- Insulation between battery terminals at up to 136 V and the bare, earthed steel of their case. The same part is used in two places; 60,000 a year.
- Place 1, on the case's left side. Measured from the front, terminals lie between 15.1 and 455.5 mm. Flanges of other parts end at 14 and begin again at 572. The wall is flat over 69 mm of height, from 1.2 mm above the floor; terminals and wires lie between about 9 and 63 mm above the floor.
- The blocks slide past that wall with only 0.3 mm to spare.
- Place 2, under the lid, over a channel between two rows. Terminals lie between 34.3 and 475.7 mm from the front. Foam strips on either side leave 89 mm of width. Flanges of other parts lie close under the lid up to 14 mm from the front and again from 496 mm. The lid is set down 7 mm forward of its place and slid back.
- It must resist flame and the rubbing of blocks as they go in.

The 0.3 mm beside the blocks settles the thickness: 0.25 mm film, its adhesive included, stuck flat. A further 0.05 mm of adhesive would fill the gap. Polycarbonate of V0 grade insulates far beyond 136 V at that thickness, and is tough enough for blocks to slide along it.

Both groups of terminals are about 441 mm long, so one length of 470 mm serves both. On the side wall it starts 15 mm from the front, just behind the flange there, and runs well past the last terminal. Under the lid it starts 23 mm from the front and ends at 493 mm: it clears the front flange by 2 mm as the lid is set down, and the rear one by 3 mm once the lid is home. The 66 mm width covers the height where wires run, and fits between the foam strips under the lid.

The corners have a 4 mm radius, so that they don't lift when a block passes. It is cut from self-adhesive film on a steel-rule die.

CAD program (CadQuery, mm):

```python
"""Wire guard."""

import cadquery as cq

GUARD = (66, 470)
GUARD_T = 0.25
size = GUARD
thick = GUARD_T
corner = 4

result = cq.Workplane("XY").rect(*size).extrude(thick).edges("|Z").fillet(corner)
```
